- Job: shields the front and sides of a driverless pallet truck below its scanners' view. It takes scuffs from pallets and dock lips, but no payload.
- Datum: x from the steering axis toward the forks, y from the centreline, heights from the floor.
- A 5 mm shelf at height 110 to 115 fits inside its upper edge and holds it. Above 115 the scanners' view must stay free.
- Scanner heads, about 72 mm across, reach down to height 104 at x -213, y ±331.
- Castors swivel about x 0, y ±251, with wheels of 140 x 54 mm that trail by 25 mm.
- Frame plates stand across the sides from x 74.
- Stay within x -281 and y ±400.
- The truck drives onto 10 % slopes, on wet docks.
- One per truck, 150 a year.

The skirt has to pass round two scanner heads and two swinging castors, and still clear a ramp. I cut it from 5 mm S355, roll the two front corners and weld it to the shelf.

Its outer face stands from 39 to 112 mm above the floor. The edges are cut square to the leaning plate, so the inner edge comes out higher: at 114.9 mm along the front and 115.3 mm round the corners. At the corners it would reach 0.3 mm into the scanners' view, so the top of that edge is ground level at 114 mm before welding. That takes off 1.3 mm at most and leaves 1 mm below the view. The front leans back, from x -275 at the top to -224 at the foot. At that overhang a 10 % slope rises 22 mm, so the foot clears it.

The sides lean in from y 392 to 354. The foot can't go much further in: at that height the swinging castor passes about 6 mm from its inner face.

The corners have an inside radius of 50 mm, nearly centred on the scanner heads, which leaves about 15 mm round them. That is ten times the thickness, so the plate rolls easily. The tails end at x 70, 4 mm short of the frame plates, and are cut at a slant.

CAD program (CadQuery, mm):

```python
"""Bumper skirt."""

import cadquery as cq

BUMPER_T, BUMPER_R, BUMPER_Z = 5, 50, (39, 112)
BUMPER_TOP, BUMPER_FOOT = (-275, 392), (-224, 354)
BUMPER_TAIL_X = (28, 70)
BUMPER_RIM_Z = 114  # the inner edge is ground level here, under the scanners' view


def bumper_corners(z):
    """Front x and side y of the skirt's outer face at that height."""
    share = (z - BUMPER_Z[0]) / (BUMPER_Z[1] - BUMPER_Z[0])
    return [foot + (top - foot) * share for foot, top in zip(BUMPER_FOOT, BUMPER_TOP)]


low, high = BUMPER_Z
rims = [(*bumper_corners(z), z) for z in (low - 60, high + 60)]
side_view = [(x, z) for x, _, z in rims] + [(200, z) for _, _, z in rims[::-1]]
front_view = [(y, z) for _, y, z in rims] + [(-y, z) for _, y, z in rims[::-1]]
body = (
    cq.Workplane("XZ")
    .polyline(side_view)
    .close()
    .extrude(500, both=True)
    .intersect(cq.Workplane("YZ").polyline(front_view).close().extrude(500, both=True))
)
body = (
    body.edges()
    .filter(lambda e: e.Center().x < 0 and abs(e.Center().z - (low + high) / 2) < 1)
    .fillet(BUMPER_R + BUMPER_T)
)
keep = (
    cq.Workplane("XZ")
    .polyline([(-400, low), (BUMPER_TAIL_X[1], low), (BUMPER_TAIL_X[0], high), (-400, high)])
    .close()
    .extrude(500, both=True)
)
skin = body.intersect(keep).faces("not (|Z or >X)").vals()

skirt = cq.Workplane("XY")
for face in skin:
    shell = face.thicken(-BUMPER_T).Shells()[0]
    skirt = skirt.union(cq.Workplane(obj=cq.Solid.makeSolid(shell)))
skirt = skirt.cut(cq.Workplane("XY", origin=(0, 0, BUMPER_RIM_Z)).rect(1000, 1000).extrude(20))

result = skirt
```
